Each end of a loudhailer's tilt axis turns in a 6002 bearing, 32 mm outside, which lies flush with the outer face of a 12 mm aluminium upright. This part keeps the bearing's outer ring from moving outward and covers the shaft's end. From the upright's face, the shaft stands out 2.2 mm and its circlip is 21.5 mm across. One of the two shafts also carries a magnet 3 mm thick, which an encoder reads from just beyond this part. The encoder, or a plain cap, is 52 mm in diameter. Three M4 screws on a 42 mm circle run through it, this part and the upright into a threaded hub behind. Side load is up to 200 N, outdoors. We need 80 a year.

The length comes from the magnet: 2.2 mm of shaft and 3 mm of magnet reach 5.2 mm, so a 6 mm ring leaves the encoder 0.8 mm of air. The same ring suits the end with the plain cap, so there is one part for both sides.

A 27 mm bore clears the circlip by nearly 3 mm all round, and still overlaps the 32 mm bearing. Between its own 0.5 mm chamfer and the bearing's, the ring bears on it from 28 to about 31 mm. On that area 200 N is about 1.5 MPa.

The outside is 52 mm, flush with cap or encoder, and leaves 2.75 mm of metal outside the 4.5 mm screw holes. It is turned from 6061 bar, drilled, and anodised black against the weather.

The part in FreeCAD (millimetres):

```python
"""Tilt housing. Holds the bearing's outer ring in the upright, and makes room for the trunnion's end."""

import math
import FreeCAD as App
import Part
from FreeCAD import Vector

TILT_HOUSING_D, TILT_HOUSING_L, TILT_PCD = 52, 6, 42
TILT_SHOULDER = 27
CLEAR = {3: 3.4, 4: 4.5, 5: 5.5, 6: 6.6, 8: 9, 10: 11, 12: 13.5}


def ring(pcd, count, start=0):
    """Points evenly round a pitch circle."""
    return [Vector(pcd / 2 * math.cos(a), pcd / 2 * math.sin(a), 0) for a in (math.radians(start + 360 * k / count) for k in range(count))]


r, bore = TILT_HOUSING_D / 2, TILT_SHOULDER / 2
housing = Part.makeCylinder(r, TILT_HOUSING_L).cut(Part.makeCylinder(bore, TILT_HOUSING_L))

# Both outer rims and the bore's lower rim; the shoulder's upper rim stays sharp
rims = [
    e for e in housing.Edges
    if isinstance(e.Curve, Part.Circle)
    and (e.Curve.Radius > (r + bore) / 2 or e.Curve.Center.z < TILT_HOUSING_L / 2)
]
housing = housing.makeChamfer(0.5, rims)

holes = [Part.makeCylinder(CLEAR[4] / 2, TILT_HOUSING_L + 2, p - Vector(0, 0, 1)) for p in ring(TILT_PCD, 3)]
housing = housing.cut(holes)

result = housing
Part.show(result)
```
